Closes the dry housing of a pool robot and carries its pump. 50,000 a year.

Datum: centre of the housing's rim; (x, rearward), heights above the rim, in mm.

- Housing: 236 × 120 outside, 3 mm wall. A gasket cord lies 1.5 outside that line and is squeezed against the lid.
- Screws, 3.5 mm: x = 0, ±58, ±116 at ±68.5; also (±126.5, 25).
- Pump head: 65 spigot with 65 × 2.5 O-ring at (0, 21), seat at 20; three screws 51 from its axis at 30°, 150° and 270°.
- M12 fittings: (±96, 35), (±30, -43), (-62, 40).
- Float screws: (±99, -27), seats at 17.
- Motors leave 19 free below the rim.
- 30 kPa of water from above.

Water pressure governs this lid. A bare 3 mm plate across the 120 mm housing would sag about 2.7 mm under 30 kPa, even with its edges held. So ribs 14 mm deep span it from front to rear, within the 19 mm that the motors leave. The bays at the ends are 39 mm wide, and there the stress is 0.03 × 39² / (2 × 3²) = 2.5 MPa.

I mould it in PC-ABS. The pump sits on a 75 mm collar with the O-ring's groove in its bore, and posts beside it take the pump's and the floats' screws.

Each end has one screw, up to 94 mm from the next. A rib 18 mm high stands over each end and keeps the flange pressed on the gasket there. A lip 4 mm deep fits inside the housing's wall with 0.3 mm of play and places the lid before the screws go in.

The part in CadQuery (millimetres):

```python
"""Box lid, in the robot's coordinates: the centre of the housing's rim lies at (0, -35, 148)."""

import math
import cadquery as cq

DRAFT = 1
SIDES = (1, -1)  # left, right
BOSS, PILOT, HOLE = 7.6, 2.8, 3.9
PUMP_Y = -14
BOX_HALF = 118
BOX_FRONT = -95
BOX_REAR = 25
BOX_TOP = 148
BOX_WALL = 3
BOX_FLANGE = 13
LID_THICK = 3
LID_RIBS = (-79, -46, 46, 79)
LID_RIB_DEPTH = 14
COLLAR_R = 37.5
HEAD_SPIGOT_D = 65
PUMP_FLANGE_Z = 168
DUCT_SCREW_R = 51
DUCT_SCREWS = (30, 150, 270)
LEAD_PORTS = {"socket": (96, 0), "button": (-96, 0), "window": (30, -78), "water": (-30, -78)}
VALVE_AT, END_RIB_X, END_RIB_SIZE, END_RIB_HEIGHT = (-62, 5), BOX_HALF + 3.2, (2.4, 132), 18
FLOAT_AT = (99, -62)
FLOAT_POST = 14
BOX_Y, BOX_LID_TOP = (BOX_FRONT + BOX_REAR) / 2, BOX_TOP + LID_THICK
BOX_SCREWS = [(x, y) for x in (-116, -58, 0, 58, 116) for y in (BOX_FRONT - 8.5, BOX_REAR + 8.5)] + [(side * (BOX_HALF + 8.5), -10) for side in SIDES]


def slope(angle):
    return math.tan(math.radians(angle))


def polar(r, angle, centre=(0, 0)):
    return centre[0] + r * math.cos(math.radians(angle)), centre[1] + r * math.sin(math.radians(angle))


def outline(plan, grow, z):
    """The oblong (width, depth, corner radius, centre) at height z, moved outward by grow."""
    width, depth, radius, at = plan
    sketch = cq.Sketch().rect(width + 2 * grow, depth + 2 * grow)
    if radius:
        sketch = sketch.vertices().fillet(radius + grow).reset()
    return sketch.moved(cq.Location((at[0], at[1], z)))


def prism(plan, z0, z1, draft=DRAFT, grow=0):
    """The outline at z0, run to z1 and narrowing by the draft (widening, if that is negative)."""
    end = grow - abs(z1 - z0) * slope(draft)
    return cq.Workplane("XY").placeSketch(outline(plan, grow, z0), outline(plan, end, z1)).loft(ruled=True)


def cone(d, z0, z1, draft=0.6, spots=((0, 0),)):
    """Bosses or core pins of diameter d at z0, narrowing toward z1."""
    height = abs(z1 - z0)
    body = cq.Solid.makeCone(d / 2, d / 2 - height * slope(draft), height, cq.Vector(0, 0, z0), cq.Vector(0, 0, math.copysign(1, z1 - z0)))
    return cq.Workplane("XY").pushPoints(spots).eachpoint(lambda loc: body.moved(loc))


def pilot(z0, z1, spots, d=PILOT):
    """The cored holes for thread-forming screws that enter at z0, with their lead-in."""
    lead = z0 + math.copysign(0.5, z1 - z0)
    return cone(d + 1.1, z0, lead, 45, spots).union(cone(d + 0.08, z0, z1, 0.5, spots))


BOX_PLAN = (2 * BOX_HALF, BOX_REAR - BOX_FRONT, 7, (0, BOX_Y))
PUMP = (0, PUMP_Y)
DUCT_POSTS = [polar(DUCT_SCREW_R, a, PUMP) for a in DUCT_SCREWS]
FLOAT_POSTS = [(side * FLOAT_AT[0], FLOAT_AT[1]) for side in SIDES]
LID_PORTS = [*LEAD_PORTS.values(), VALVE_AT]

lid = prism(BOX_PLAN, BOX_TOP, BOX_LID_TOP, DRAFT, BOX_FLANGE)
lid = lid.union(cone(2 * COLLAR_R, PUMP_FLANGE_Z, BOX_TOP + 1, -0.6, [PUMP]))

# pilot lip
lip = prism(BOX_PLAN, BOX_TOP, BOX_TOP - 4, 3, -BOX_WALL - 0.3)
lip = lip.cut(prism(BOX_PLAN, BOX_TOP, BOX_TOP - 4, -3, -BOX_WALL - 2.3))
lid = lid.union(lip)

# ribs span the lid from wall to wall
for x in LID_RIBS:
    lid = lid.union(prism((2.4, 112, 0, (x, BOX_Y)), BOX_TOP, BOX_TOP - LID_RIB_DEPTH, 0.6))
lid = lid.union(prism((2.4, 42, 0, (0, BOX_Y - 35)), BOX_TOP, BOX_TOP - LID_RIB_DEPTH, 0.6))
lid = lid.union(prism((2 * LID_RIBS[-1], 2.4, 0, (0, -55)), BOX_TOP, BOX_TOP - LID_RIB_DEPTH + 0.5, 0.6))

# press the gasket where the drive motors' ports in the housing's ends leave no room for screws
for side in SIDES:
    lid = lid.union(prism((*END_RIB_SIZE, 0, (side * END_RIB_X, BOX_Y)), BOX_TOP + 1, BOX_LID_TOP + END_RIB_HEIGHT))

# the collar pilots the pump head, and has a gland for its O-ring (65 x 2.5, squeezed 20%)
r, top = HEAD_SPIGOT_D / 2, PUMP_FLANGE_Z
bore = (
    cq.Workplane("XZ", origin=(0, PUMP_Y, 0))
    .polyline([
        (0, BOX_TOP - LID_RIB_DEPTH),
        (r + 1.9, BOX_TOP - LID_RIB_DEPTH),
        (r + 1.5, top - 6.5),
        (r + 0.15, top - 6.3),
        (r + 0.15, top - 3.3),
        (r + 2, top - 3.3),
        (r + 2, top - 0.6),
        (r + 2.5, top),
        (0, top),
    ])
    .close()
    .revolve(360, (0, 0, 0), (0, 1, 0))
)
lid = lid.cut(bore)

# posts for the pump head and the floats
lid = lid.union(cone(BOSS, PUMP_FLANGE_Z, BOX_TOP + 1, -0.6, DUCT_POSTS))
lid = lid.union(cone(BOSS, BOX_LID_TOP + FLOAT_POST, BOX_TOP + 1, -0.6, FLOAT_POSTS))
lid = lid.cut(pilot(PUMP_FLANGE_Z, BOX_LID_TOP, DUCT_POSTS))
lid = lid.cut(pilot(BOX_LID_TOP + FLOAT_POST, BOX_LID_TOP, FLOAT_POSTS))

holes = (
    cq.Workplane("XY", origin=(0, 0, BOX_TOP))
    .pushPoints(BOX_SCREWS)
    .circle(HOLE / 2)
    .extrude(LID_THICK)
)
ports = (
    cq.Workplane("XY", origin=(0, 0, BOX_TOP))
    .pushPoints(LID_PORTS)
    .circle(6.1)  # M12 sockets and the relief valve
    .extrude(LID_THICK)
)
lid = lid.cut(holes).cut(ports)

result = lid
```
